This toothed pulley tilts the camera of a drone's gimbal. A servo with a flanged 16-tooth pinion drives it at 4 to 1 through a GT belt of 3 mm pitch, 9 mm wide.

It is fixed to a shaft flange, 40 mm across; that face is z = 0. The flange has a 22.95 mm pilot, four M3 threads on a 32 mm circle at 45, 135, 225 and 315 degrees, and two 4 mm dowels on the same circle at 155 and 335 degrees, standing 4 mm proud. The belt's middle runs at z = 4.75. A fixed bearing nose, 23.5 mm across, comes toward the flange and ends at z = 3.8, so the pulley has to turn around it. A fixed plate lies at z = 13.

A stalled servo brings 4.3 N m to the shaft and pulls the belt with 157 N. Dusty, dry surroundings, no lubrication. 200 a year.

Four to one on a 16-tooth pinion means 64 teeth, 60.4 mm across their tips. I rout the pulley from acetal sheet: it is light, runs dry against the belt and needs no mould for 200 a year.

The bearing nose decides the section. A 3 mm web lies on the flange and ends 0.8 mm short of the nose. Beyond it the pulley is a dish, 53.4 mm across inside, in which the nose and the screw heads have room. The rim is 9.5 mm wide, a little more than the belt, and stays 3.5 mm clear of the fixed plate. It needs no flanges, as the pinion's guide the belt.

The dowels pass the torque. In a stall each takes 4.3 N m / 32 mm = 134 N on 4 x 3 mm of web, or 11 MPa. Their holes are 3.96 mm, a tight fit without play. The four screws then only keep the pulley on.

CAD program (CadQuery, mm):

```python
"""Tilt pulley."""

import math
import cadquery as cq

M3_CLEAR = 3.4
BELT_PITCH = 3
PITCH_LINE = 0.38
GROOVE_R = 1.1
GROOVE_DEEP = 1.15
TILT_TEETH = 64
PULLEY_W = 9.5
PULLEY_WEB = 3
PULLEY_RIM = 3.5
LARGE_PILOT = 23
LARGE_PCD = 32
DOWEL_ANGLES = (155, 335)
DOWEL_EYE = 3.96


def turned(point, angle):
    """A point turned about the origin."""
    c, s = math.cos(math.radians(angle)), math.sin(math.radians(angle))
    return (point[0] * c - point[1] * s, point[0] * s + point[1] * c)


def circle_of(pcd, angles=(45, 135, 225, 315)):
    return [turned((pcd / 2, 0), a) for a in angles]


def pulley_radius(teeth):
    return teeth * BELT_PITCH / math.tau - PITCH_LINE


def toothed(teeth, width):
    """The toothed blank of a timing pulley."""
    r = pulley_radius(teeth)
    return (
        cq.Workplane("XY")
        .circle(r)
        .extrude(width)
        .polarArray(r - GROOVE_DEEP + GROOVE_R + 1, 0, 360, teeth)
        .slot2D(2 + 2 * GROOVE_R, 2 * GROOVE_R)
        .cutBlind(width)
    )


teeth = TILT_TEETH

dish = pulley_radius(teeth) - PULLEY_RIM
result = (
    toothed(teeth, PULLEY_W)
    .faces(">Z")
    .workplane(origin=(0, 0, PULLEY_W))
    .circle(dish)
    .cutBlind(PULLEY_WEB - PULLEY_W)
    .pushPoints([(0, 0)])
    .hole(LARGE_PILOT)
    .pushPoints(circle_of(LARGE_PCD))
    .hole(M3_CLEAR)
    .pushPoints(circle_of(LARGE_PCD, DOWEL_ANGLES))
    .hole(DOWEL_EYE)
)
```
